Where a 3.0 mm fibre cable leaves its metal plug, it must not be bent tighter than 30 mm radius. We need a flexible guard for that place, 100,000 a year.

The plug's housing is in two halves that close round the cable axis. Counting y from the front of the guard's pocket, in mm: the pocket is 2.6 long, 6.8 wide and 3.55 deep each way from the axis; then comes a wall 1.66 thick with a 5.7 round hole. A crimped metal hexagon, 4.04 across corners, fills the first 4 of the guard's length; a slimmer one, 3.7 across corners, continues to 7. The guard slides over both from the cable side before the housing is closed. A pull handle's grip crosses under the cable 41 behind the pocket, so finish before it.

Bending should spread along the cable instead of gathering at the housing's edge, so the guard gets softer towards its tip. It is moulded in black TPE. Outside the housing it tapers from 6.8 to 4.5 mm over 36 mm, and its wall thins to 0.75 mm at the end.

A flange 6.8 mm across and 2.4 mm thick sits in the pocket, followed by a 5.5 mm neck through the wall. Closing the two halves traps it without glue or extra parts.

The bore tapers too, from 4.3 mm at the flange to the cable's 3.0 mm at the tip. It clears the hexagon's corners at the front and guides the cable at the rear. The same taper lets the core pin draw out through the flange end. Whether 30 mm radius is kept under a sideways pull has to be tested.

The part in CadQuery (millimetres):

```python
"""Boot. y counts from the plug's tip; the front of the boot's pocket is at y = 65.76."""

import cadquery as cq

BLOCK_END = 70
CABLE_D, BOOT_D, BOOT_TIP_D, BOOT_END = 3, 6.8, 4.5, 106.5
BOOT_NECK_D, BOOT_BORE, BOOT_FLANGE_T = 5.5, 4.3, 2.4
CRIMP_Y = 62.65
FLANGE_T = 1.6
NECK_L = 1.6
BOOT_START = CRIMP_Y + FLANGE_T + NECK_L
FLANGE_PLAY = 0.09

neck, body = BOOT_START + BOOT_FLANGE_T, BLOCK_END + FLANGE_PLAY

# A round piece along y, from its half section (radius, y).
result = (
    cq.Workplane("XY")
    .polyline([
        (BOOT_BORE / 2, BOOT_START),
        (BOOT_D / 2, BOOT_START),
        (BOOT_D / 2, neck),
        (BOOT_NECK_D / 2, neck),
        (BOOT_NECK_D / 2, body),
        (BOOT_D / 2, body),
        (BOOT_TIP_D / 2, BOOT_END),
        (CABLE_D / 2, BOOT_END),
    ])
    .close()
    .revolve(360, (0, 0, 0), (0, 1, 0))
)
```
